The face of a toy robot's head: it frames two eye lenses and holds them and their circuit board. Take y 0 at the joint with the head's barrel, positive forward, and the eyes' centre line as z 0.

The barrel is 61 × 23.4 outside with round ends, and its mouth is 58 × 20.4. Head plates lie above and below at z ±11.7. Each has a recess at the middle, 16.3 wide and 0.45 deep, from the joint to y 1.65. The lenses sit at x ±13.2: 18.9 across, with a 20.3 flange whose front is at y 6.1. Their feet stand on the board, whose front face is at y −2 and which has one 2.6 hole in its centre.

Don't go further forward than y 8. Children will pull at the face, and neither it nor a lens may come out. One per toy, 100,000 a year.

One screw should hold everything here, so the bezel is a shallow ABS tray that traps lenses and board. It is moulded with 1.1 mm walls, parted at the rim and gated at one end.

The front plate runs from y 6.1 to 7.2. Its 19.2 mm holes pass the lens barrels but not their flanges. A central boss, 8.1 mm long, ends level with the lens feet, so a single screw through the board traps both lenses behind the plate. The boss takes the screw's force: the lenses have no nominal play, but they aren't pressed.

Four tongues reach 2.5 mm into the barrel's mouth and centre the bezel with about 0.11 mm a side, their draft included. Against pulling, a lug on the top and one on the bottom, 16 wide, 1.5 long and 0.4 high, lie in the plates' recesses; once the plates are closed, the face can't come forward. Small dots ring each eye as decoration.

The model, in FreeCAD:

```python
"""Eye bezel.

Forward is -y here: the joint with the barrel, called the core, lies at y = -30, and the eyes' centre line at z = 21.7.
"""

import math

import FreeCAD as App
import Part
from FreeCAD import Vector

UNIT_WALL = 1.1
DRAFT = 1.0
RIB_DRAFT = 0.6
PILOT_D = 1.9
BOSS_D = 4.6
HEAD_FRONT = -37.2
EYE_Z = 21.7
CORE_R = 11.7
CORE_HALF = 30.5
CORE_FRONT = -30
CORE_WALL = 1.5
BEZEL_LUG_HALF, BEZEL_LUG_L, BEZEL_LUG_H, BEZEL_TONGUE = 8, 1.5, 0.4, 2.5
EYE_X = 13.2
EYE_D = 19.2
DOT_CIRCLE_D = 23.6
DOTS = 24
BEZEL_STEP, BEZEL_BAND = 0.25, 2.8
EYE_BOARD_Y = -28


def tan(degrees):
    return math.tan(math.radians(degrees))


def polar(centre, radius, degrees):
    return centre[0] + radius * math.cos(math.radians(degrees)), centre[1] + radius * math.sin(math.radians(degrees))


SIDES = (1, -1)


def rect(u0, u1, v0, v1, y):
    corners = [(u0, v0), (u1, v0), (u1, v1), (u0, v1), (u0, v0)]
    return Part.makePolygon([Vector(u, y, EYE_Z + v) for u, v in corners])


def rib(u0, u1, half, start, end, draft):
    """A rectangular rib along y from start to end, narrowing by the draft."""
    d = abs(end - start) * tan(draft)
    return Part.makeLoft([
        rect(u0, u1, -half, half, start),
        rect(u0 + d, u1 - d, -half + d, half - d, end),
    ], True, True)


def peg(at, start, end, d, draft=0):
    length = abs(end - start)
    base, way = Vector(at[0], start, at[1]), Vector(0, 1 if end > start else -1, 0)
    if draft:
        return Part.makeCone(d / 2, d / 2 - length * tan(draft), length, base, way)
    return Part.makeCylinder(d / 2, length, base, way)


def pilots(places, mouth, end):
    """Cored holes in which tapping screws form their thread."""
    return [peg(at, mouth, end, PILOT_D, RIB_DRAFT) for at in places]


def pair(at):
    return [(side * at[0], at[1]) for side in SIDES]


def bezel_lug(way):
    """A lug on the bezel's rim; it lies in a recess of the head's plate."""
    low, high = sorted(EYE_Z + way * r for r in (CORE_R - 0.4, CORE_R + BEZEL_LUG_H))
    return Part.makeBox(2 * BEZEL_LUG_HALF, BEZEL_LUG_L, high - low,
                        Vector(-BEZEL_LUG_HALF, CORE_FRONT - BEZEL_LUG_L, low))


def core_section(depth, y):
    x, r = CORE_HALF - CORE_R, CORE_R - depth
    low, high = EYE_Z - r, EYE_Z + r
    return Part.Wire([
        Part.LineSegment(Vector(-x, y, low), Vector(x, y, low)).toShape(),
        Part.Arc(Vector(x, y, low), Vector(x + r, y, EYE_Z), Vector(x, y, high)).toShape(),
        Part.LineSegment(Vector(x, y, high), Vector(-x, y, high)).toShape(),
        Part.Arc(Vector(-x, y, high), Vector(-x - r, y, EYE_Z), Vector(-x, y, low)).toShape(),
    ])


def core(depth, start, end, draft):
    """The core's section drawn along y from start to end, narrowing by the draft."""
    narrowed = depth + abs(end - start) * tan(draft)
    return Part.makeLoft([core_section(depth, start), core_section(narrowed, end)], True, True)


back, eyes = HEAD_FRONT + UNIT_WALL, pair((EYE_X, EYE_Z))

bezel = core(0, CORE_FRONT, HEAD_FRONT + BEZEL_BAND, DRAFT)
bezel = bezel.fuse(core(BEZEL_STEP, HEAD_FRONT + BEZEL_BAND, HEAD_FRONT, DRAFT)).removeSplitter()
bezel = bezel.makeChamfer(0.7, [e for e in bezel.Edges if e.BoundBox.YMax < HEAD_FRONT + 0.1])
bezel = bezel.cut(core(UNIT_WALL, CORE_FRONT, back, 3))

# Four tongues centre it in the core
added = []
for turn, face in ((0, CORE_HALF), (90, CORE_R), (180, CORE_HALF), (270, CORE_R)):
    seat = face - CORE_WALL - 0.05
    for part in (
        rib(seat - 1.3, seat, 0.7, back, CORE_FRONT + BEZEL_TONGUE, RIB_DRAFT),
        rib(seat - 0.5, face - 0.6, 0.7, back, CORE_FRONT, RIB_DRAFT),
    ):
        part.rotate(Vector(0, 0, EYE_Z), Vector(0, -1, 0), turn)
        added.append(part)
added += [bezel_lug(way) for way in SIDES]
added.append(peg((0, EYE_Z), back, EYE_BOARD_Y, BOSS_D, RIB_DRAFT))
for part in added:
    bezel = bezel.fuse(part)
bezel = bezel.removeSplitter()

cuts = [peg(eye, HEAD_FRONT, back, EYE_D) for eye in eyes]
dots = [polar(eye, DOT_CIRCLE_D / 2, 360 * (k + 0.5) / DOTS) for eye in eyes for k in range(DOTS)]
cuts += [peg(dot, HEAD_FRONT, HEAD_FRONT + 0.3, 1) for dot in dots if abs(dot[1] - EYE_Z) < 10]
cuts += pilots([(0, EYE_Z)], EYE_BOARD_Y, back + 0.5)

result = bezel.cut(cuts).removeSplitter()
Part.show(result)
```
